A gas spring relieves the shoulder of a robot, and each of its two eyes swings on a pin that sticks out of an iron casting. Measured from the casting's machined face, a 50 H7 bore is available to 48 mm depth, with four M8 taps on a 78 mm circle around it. The eye's bearing is 40 x 80 x 28 mm, with its middle 45 mm out from the face. Its inner ring needs a shoulder of at most 49 mm diameter, and an end washer with an M12 screw closes the outer side. The spring pushes sideways with up to 25 kN on every cycle, and with 29 kN when a crash compresses it fully. The yearly need is 600.

This is a cantilever, so bending at the casting's face governs: 29 kN x 45 mm = 1305 N m. On a 50 mm diameter that is 106 MPa. The 25 kN of every cycle still give 92 MPa, and I choose 42CrMo4 to keep a good margin in fatigue. All but the four screw holes is round about one axis, so it is turned.

The 50 mm spigot goes 48 mm into the bore and carries the load. A flange, 98 mm across and 10 thick, takes the four M8 screws, which only keep the pin in. Outside it a 49 mm land runs to 31 mm from the face and forms the bearing's shoulder.

The 40 mm journal sees just 29 x 14 = 406 N m at its root, or 65 MPa. It is 27 mm long, 1 mm less than the bearing, so that the washer clamps the inner ring. The M12 thread is 22 mm deep.

The model, in CadQuery:

```python
"""Balancer pin. z runs outward from the inner end of the spigot; the casting's machined face is at z = 48."""

import cadquery as cq

PITCH = {3: 0.5, 4: 0.7, 5: 0.8, 6: 1, 8: 1.25, 10: 1.5, 12: 1.75, 16: 2, 20: 2.5}
CLEARANCE = {3: 3.4, 4: 4.5, 5: 5.5, 6: 6.6, 8: 9, 10: 11, 12: 13.5, 16: 17.5, 20: 22}

LEAD_IN = 0.8
SPRING_PLANE = 325
SPRING_SEAT = 280
SPRING_PIN_D = 50
SPRING_PIN_DEPTH = 48
SPRING_RING = (78, 4, 8)
SLIP = 0.03
SPRING_FLANGE = 10
EYE_BEARING = (40, 80, 28)  # BS2-2208-2RS
SPRING_ABUTMENT = SPRING_PIN_DEPTH + SPRING_PLANE - EYE_BEARING[2] / 2 - SPRING_SEAT
FLANGE_TOP = SPRING_PIN_DEPTH + SPRING_FLANGE
LENGTH = SPRING_ABUTMENT + EYE_BEARING[2] - 1


def step(d, z0, z1, corners):
    """One diameter of the pin, with a lead-in on its outer corners."""
    return cq.Workplane("XY", origin=(0, 0, z0)).circle(d / 2).extrude(z1 - z0).edges(corners).chamfer(LEAD_IN)


def end_tap(z, thread):
    """Blind tapped hole down from z, with the drill that goes before the tap."""
    depth = 2 * thread - 2
    d = round(thread - PITCH[thread] + 0.01, 1)
    drilled = depth + 2 * PITCH[thread]
    return (
        cq.Workplane("XZ", origin=(0, 0, z))
        .polyline([
            (0, 0),
            (thread / 2, 0),
            (thread / 2, -depth),
            (d / 2, -depth),
            (d / 2, -drilled),
            (0, -drilled - 0.3 * d),
        ])
        .close()
        .revolve(360, (0, 0, 0), (0, 1, 0))
    )


circle, count, bolt = SPRING_RING
bolt_holes = (
    cq.Workplane("XY", origin=(0, 0, FLANGE_TOP))
    .polarArray(circle / 2, 180 / count, 360, count)
    .circle(CLEARANCE[bolt] / 2)
    .extrude(-SPRING_FLANGE)
)

result = (
    step(SPRING_PIN_D - SLIP, 0, SPRING_PIN_DEPTH, "<Z")
    .union(step(98, SPRING_PIN_DEPTH, FLANGE_TOP, "%CIRCLE"))
    .union(step(49, FLANGE_TOP, SPRING_ABUTMENT, ">Z"))
    .union(step(EYE_BEARING[0], SPRING_ABUTMENT, LENGTH, ">Z"))
    .cut(bolt_holes)
    .cut(end_tap(LENGTH, 12))
)
```
